One pin does two jobs in a window cleaning robot, both of them wet: four carry the sprung balls that feel for the edge of the glass, and two are the stub axles of the scrubbing rollers. At a corner, measured from the top of a guide with a 3.2 mm bore, the ball's 2.94 mm hole ends 17.5 mm below and is 5 mm deep; the pin slides up 4 mm, stops on the guide when it drops, and is watched by an optical sensor 6.4 mm above. At a roller it sits 7.2 mm deep in a 2.96 mm hole and must keep a bush 10 mm long, with a 3.05 mm bore and 5 mm outside, from coming off; loads are a few newtons, and 180,000 are needed a year.

Both jobs ask for a 3 mm pin with a stop at one end and a grip at the other. In both the length comes to 17.5 mm under the head, since hole and bush at the roller take 17.2 mm and leave 0.3 mm, of which the small cone under the head takes 0.18 mm where it meets the rim of the bush's bore; the other 0.12 mm is play. So one piece serves, headed from 304 wire in one blow, which suits 180,000 a year and stands the water.

The head is 4.6 mm across. That is wide enough to rest on the guide and hold the bush, yet inside the bush's 5 mm. It is 1.2 mm thick and gives the sensor a flat target, 5.2 mm away with the ball out and 1.2 mm with it pushed in. The last 5 mm are knurled to grip in the plastic, and the tip is chamfered to start the press. The bush goes on over that knurl, and crests rolled up on 3 mm wire can stand about 0.1 mm too thick for its 3.05 mm bore. So the crests are sized after rolling, to 3.00 to 3.02 mm across; that clears the bore by at least 0.03 mm and still leaves at least 0.04 mm of squeeze in both holes.

The model, in build123d:

```python
"""Plunger rod."""

from functools import cache
from build123d import *

ROD_D = 3
ROD_L = 17.5
ROD_HEAD_D = 4.6
ROD_HEAD_T = 1.2


def turned(*profile):
    """The profile (radius, height) revolved about Z."""
    with BuildPart() as p:
        with BuildSketch(Plane.XZ):
            Polygon(*profile, align=None)
        revolve(axis=Axis.Z)
    return p.part


def rod_profile():
    """A headed pin, whose knurled tip is drawn plain at the diameter of its crests; Z = 0 is the underside of the head."""
    # the last 5 are knurled, with the crests sized after rolling to 3.00 to 3.02 across, so that the roller's bush goes on over them
    r, head = ROD_D / 2, ROD_HEAD_D / 2
    return [(0, -ROD_L), (r - 0.3, -ROD_L), (r, 0.4 - ROD_L), (r, -0.2), (r + 0.2, 0), (head, 0), (head, ROD_HEAD_T - 0.3), (head - 0.3, ROD_HEAD_T), (0, ROD_HEAD_T)]


@cache
def make_plunger_rod():
    """Carries a corner ball, with its head under the drop sensor; the same pin is a roller's stub and keeps its bush captive."""
    with BuildPart() as p:
        add(turned(*rod_profile()))
    return p.part


result = make_plunger_rod()
```
